- Datum: centre of the outer face, z into the cylinder, port toward -y. 5,000 a year.
- Job: closes the rod end of a 63 mm air cylinder and carries the bushes of its rods.
- Barrel: 87 mm square, face at z = 14.5, bore 63 mm. O-ring 60 x 1.5; dowel 3 x 8 at (13, -41), 3 mm proud.
- Two screws M16 x 1.5 at (-31, -31) and (31, 31), heads 23 x 10.6 mm, sunk.
- On the axis: 16 mm rod, bush 18 mm outside and 10 mm long, seal 24 mm wide and 6.8 mm high with a 25.6 mm snap bead. Seal lips stand 0.35 mm proud.
- At (31, -31) and (-31, 31): 10 mm guide rods, bushes 14 mm outside, 10 mm long.
- Stop ring: mean diameter 36 mm, 3.7 mm high, foot 9.85 mm; the piston meets it at z = 19.2 and may sink 1.2 mm.
- Port G1/8 at z = 8, face 47.5 mm from the axis. Size 8 T-slots on three sides.
- Loads: 4.4 kN of air at 15 bar, about 7 kN of impact.

Only two screws hold this cap, so its two 3.5 mm ears under the heads carry everything. That settles 6061-T6 and the R0.5 corners in the 11 mm pockets; their fatigue life is to be tested. Outline and slots come from a solid extruded profile.

The rod's bush and seal must share one axis, so spigot, bush seat and seal seat are turned in one chucking. The bush goes in from inside, 10 mm deep, and the seal from outside, 7 mm deep. A 1 mm shoulder with a 16.6 mm hole is left between them. The snap groove is 25.8 mm wide, and 30° ramps at the mouth and behind the groove let the seal's lip slide in unhurt.

The guide bushes press in from outside, 10.2 mm deep, onto shoulders with 11 mm holes. The spigot ends at z = 18. Air enters through a 4 mm drilling at 26.5 mm radius, outside the stop ring.

The part in CadQuery (millimetres):

```python
"""Front cap."""

import math
import cadquery as cq

BORE = 63
BODY_W = 87
BODY_R = 14
CAP_T = 14.5
PATTERN = 62  # square of the four corner holes
RIB_W, RIB_H, RIB_R, RIB_ROOT_R = 39, 4, 1.5, 1  # raised face that carries the ports
RIB_SKIM = 0.2  # milled off the caps' ribs, for the ports' sealing faces
EDGE = 0.3  # broken edges
SEAM = 0.1  # the edges of the joints between caps and barrel, which close to a hairline
LEAD = 0.5  # lead-in of seats and threads
RAMP, RAMP_ANGLE = 1, 30  # lead-in where a seal slides on; it rises further than a lip stands proud
DRILL_POINT = 140
SLOT_PITCH, SLOT_W, SLOT_MOUTH, SLOT_R = 14, 6.5, 5.3, 0.4
SLOT_FLOOR, SLOT_LIP = 38.3, 41.8  # from the bore's axis
SLOT_SIDES = (-90, 0, 90)
SPIGOT_D, SPIGOT_L = BORE - 0.06, 3.5
CAP_L = CAP_T + SPIGOT_L
RING_GROOVE_D, RING_GROOVE_W, RING_GROOVE_AT = 60.6, 1.9, CAP_T + 0.7  # 20% squeeze
RELIEF_R, RELIEF_DEPTH, RELIEF_FLARE = 12, 11, 9  # open pocket round a corner screw's head
RELIEF_ROOT_R = 0.5  # at the pocket's floor, where every stroke bends the ear under the head
SCREW_HOLE_D = 16.5
PIN_L = 8
PIN_X, PIN_Y, PIN_PROUD = 13, -41, 3  # it enters before the O-ring drags
PIN_SEAT_D, PIN_CORE_D, PIN_CORE_DEPTH = 2.98, 2.8, 6  # in the cap: drilled, then reamed 0.02 tight with a stock undersize reamer
PORT_D = 9.73
PORT_DRILL = 8.8
PORT_EDGE = 0.1  # leaves a sealing land of 1.5 at its narrowest
PORT_AT = 8  # from the cap's outer face
PORT_FACE = BODY_W / 2 + RIB_H
PORT_THREAD_L, PORT_DEPTH = 8.5, 11
AIR_D, AIR_R = 4, 26.5  # the drilling opens at this radius in the spigot's face
AIR_DEPTH = CAP_L - PORT_AT + AIR_D / 2
AIR_REACH = PORT_FACE - AIR_R + AIR_D / 2
BUFFER_R, BUFFER_W = 18, 9  # mean radius, width at the groove's mouth
BUFFER_SUNK = 2.5
BUFFER_FLANK = 76
ROD_SEAL_D = 24
ROD_SEAL_SEAT = 7
SNAP_D, SNAP_AT, SNAP_W = 25.8, 1.5, 1.5  # groove that holds the rod seal's bead against 380 N of air at 15 bar; a ramp leads on from it
GUIDE_BUSH_D = 14
ROD_BUSH_D = 18
BUSH_L, GUIDE_BUSH_SEAT = 10, 10.2
ROD_HOLE_D, GUIDE_HOLE_D = 16.6, 11  # in the shoulders that the bushes stop on
CORNER = PATTERN / 2
CORNERS = [(-CORNER, -CORNER), (CORNER, -CORNER), (CORNER, CORNER), (-CORNER, CORNER)]
CAP_GUIDES, CAP_SCREWS = CORNERS[1::2], CORNERS[0::2]
RAMP_RISE = RAMP * math.tan(math.radians(RAMP_ANGLE))
SNAP_END = SNAP_AT + SNAP_W + (SNAP_D - ROD_SEAL_D) / 2 * RAMP / RAMP_RISE  # where the snap groove's ramp meets the rod seal's seat
BUFFER_SLOPE = 1 / math.tan(math.radians(BUFFER_FLANK))


def point_length(d):
    """Length of the point of a drill of diameter d."""
    return d / 2 / math.tan(math.radians(DRILL_POINT / 2))


def turned(*points):
    """A half section revolved about Z, from (radius, z) corners."""
    return cq.Workplane("XZ").polyline(points).close().revolve(360, (0, 0, 0), (0, 1, 0))


def hole(d, depth, lead=0.0, far_lead=0.0, drilled=None):
    """The room of a hole that runs down from z = 0, with chamfered mouths; drilled = (d, depth) goes on to a drill's point."""
    r = d / 2
    points = [(0, 0), (r + lead, 0), (r, -lead), (r, far_lead - depth), (r + far_lead, -depth)]
    if drilled:
        core, deep = drilled
        points += [(core / 2, -depth), (core / 2, -deep), (0, -deep - point_length(core))]
    else:
        points.append((0, -depth))
    return turned(*dict.fromkeys(points))


def body(rib_h):
    """The cap's plate: a rounded square with the port rib."""
    return (
        cq.Workplane("XY")
        .rect(BODY_W, BODY_W)
        .extrude(CAP_T)
        .edges("|Z")
        .fillet(BODY_R)
        .moveTo(0, -BODY_W / 2)
        .rect(RIB_W, 2 * rib_h)
        .extrude(CAP_T)
        .edges("|Z and <Y")
        .fillet(RIB_R)
        .edges("|Z")
        .filter(lambda e: abs(abs(e.Center().x) - RIB_W / 2) < 0.01 and abs(e.Center().y + BODY_W / 2) < 0.01)
        .fillet(RIB_ROOT_R)
    )


def sensor_slot(width):
    """One T-slot in the +y face of a profile of this width, with rounded lips. It runs out well beyond the face."""
    face, under_lip = width / 2, SLOT_LIP - (SLOT_W - SLOT_MOUTH) / 2
    side = [(SLOT_W / 2, SLOT_FLOOR), (SLOT_W / 2, under_lip), (SLOT_MOUTH / 2, SLOT_LIP), (SLOT_MOUTH / 2, face), (SLOT_MOUTH, face), (SLOT_MOUTH, face + SLOT_MOUTH)]
    return (
        cq.Workplane("XY")
        .polyline(side + [(-x, y) for x, y in reversed(side)])
        .close()
        .extrude(CAP_T)
        .edges("|Z")
        .filter(lambda e: abs(e.Center().x) < SLOT_MOUTH - 0.01)
        .fillet(SLOT_R)
    )


def relief():
    """The pocket round a corner screw's head, open toward +x. It rises from z = 0 to its floor."""
    flare, flank = math.radians(RELIEF_FLARE), RELIEF_R + 3
    x0, y0 = -RELIEF_R * math.sin(flare), RELIEF_R * math.cos(flare)
    x1, y1 = x0 + flank * math.cos(flare), y0 + flank * math.sin(flare)
    return (
        cq.Workplane("XY")
        .moveTo(x0, y0)
        .threePointArc((-RELIEF_R, 0), (x0, -y0))
        .lineTo(x1, -y1)
        .lineTo(x1, y1)
        .close()
        .extrude(RELIEF_DEPTH)
        .faces(">Z")
        .edges()
        .fillet(RELIEF_ROOT_R)
    )


def cap(screws):
    """The cap before the holes for its rods, bushes and rod seal are cut. The outer face lies on z = 0, the spigot points up."""
    r, root = SPIGOT_D / 2, RING_GROOVE_D / 2
    groove_top, floor = RING_GROOVE_AT + RING_GROOVE_W, CAP_L - BUFFER_SUNK
    mouth, foot = BUFFER_W / 2, BUFFER_W / 2 + BUFFER_SUNK * BUFFER_SLOPE
    plate = body(RIB_H + RIB_SKIM).faces("<Z").edges().chamfer(EDGE).faces(">Z").edges().chamfer(SEAM)
    slot = sensor_slot(BODY_W)
    for turn in SLOT_SIDES:
        for x in (-SLOT_PITCH / 2, SLOT_PITCH / 2):
            plate = plate.cut(slot.translate((x, 0, 0)).rotate((0, 0, 0), (0, 0, 1), turn))
    # The port's sealing face
    plate = plate.cut(cq.Workplane("XZ", origin=(0, -PORT_FACE, 0)).rect(BODY_W, BODY_W).extrude(RIB_H))
    # Spigot with its O-ring groove, and the dovetail for the buffer
    plate = plate.union(turned((0, CAP_T), (r, CAP_T), (r, RING_GROOVE_AT), (root, RING_GROOVE_AT), (root, groove_top), (r, groove_top),
                               (r, CAP_L - EDGE), (r - EDGE, CAP_L), (0, CAP_L)))
    plate = plate.cut(turned((BUFFER_R - foot, floor), (BUFFER_R + foot, floor), (BUFFER_R + mouth, CAP_L), (BUFFER_R - mouth, CAP_L)))
    # Corner screws
    pocket = relief()
    screw_hole = hole(SCREW_HOLE_D, CAP_T - RELIEF_DEPTH, EDGE, EDGE)
    for x, y in screws:
        plate = plate.cut(pocket.rotate((0, 0, 0), (0, 0, 1), math.degrees(math.atan2(y, x))).translate((x, y, 0)))
        plate = plate.cut(screw_hole.translate((x, y, CAP_T)))
    # Dowel
    pin_hole = hole(PIN_SEAT_D, PIN_L - PIN_PROUD, EDGE, drilled=(PIN_CORE_D, PIN_CORE_DEPTH))
    plate = plate.cut(pin_hole.translate((PIN_X, PIN_Y, CAP_T)))
    # Port and the two drillings that lead from it into the chamber
    for room in (
        hole(PORT_D, PORT_THREAD_L, PORT_EDGE, drilled=(PORT_DRILL, PORT_DEPTH)),
        hole(AIR_D, AIR_REACH, drilled=(AIR_D, AIR_REACH)),
    ):
        plate = plate.cut(room.rotate((0, 0, 0), (1, 0, 0), 90).translate((0, -PORT_FACE, PORT_AT)))
    return plate.cut(hole(AIR_D, AIR_DEPTH, EDGE, drilled=(AIR_D, AIR_DEPTH)).translate((0, -AIR_R, CAP_L)))


seat, snap = ROD_SEAL_D / 2, SNAP_D / 2
front = cap(CAP_SCREWS)
# Rod bush from inside, rod seal from outside, a shoulder between them
front = front.cut(cq.Workplane("XY").circle(ROD_HOLE_D / 2).extrude(CAP_L))
front = front.cut(hole(ROD_BUSH_D, BUSH_L, LEAD).translate((0, 0, CAP_L)))
# The seal's lip goes in over two ramps: at the mouth, and out of the snap groove
front = front.cut(turned((0, 0), (seat + RAMP_RISE, 0), (seat, RAMP), (seat, SNAP_AT), (snap, SNAP_AT), (snap, SNAP_AT + SNAP_W), (seat, SNAP_END),
                         (seat, ROD_SEAL_SEAT), (0, ROD_SEAL_SEAT)))
# Guide bushes from outside
for x, y in CAP_GUIDES:
    for room in (hole(GUIDE_BUSH_D, GUIDE_BUSH_SEAT, EDGE), hole(GUIDE_HOLE_D, CAP_T, far_lead=EDGE)):
        front = front.cut(room.rotate((0, 0, 0), (1, 0, 0), 180).translate((x, y, 0)))

result = front
```
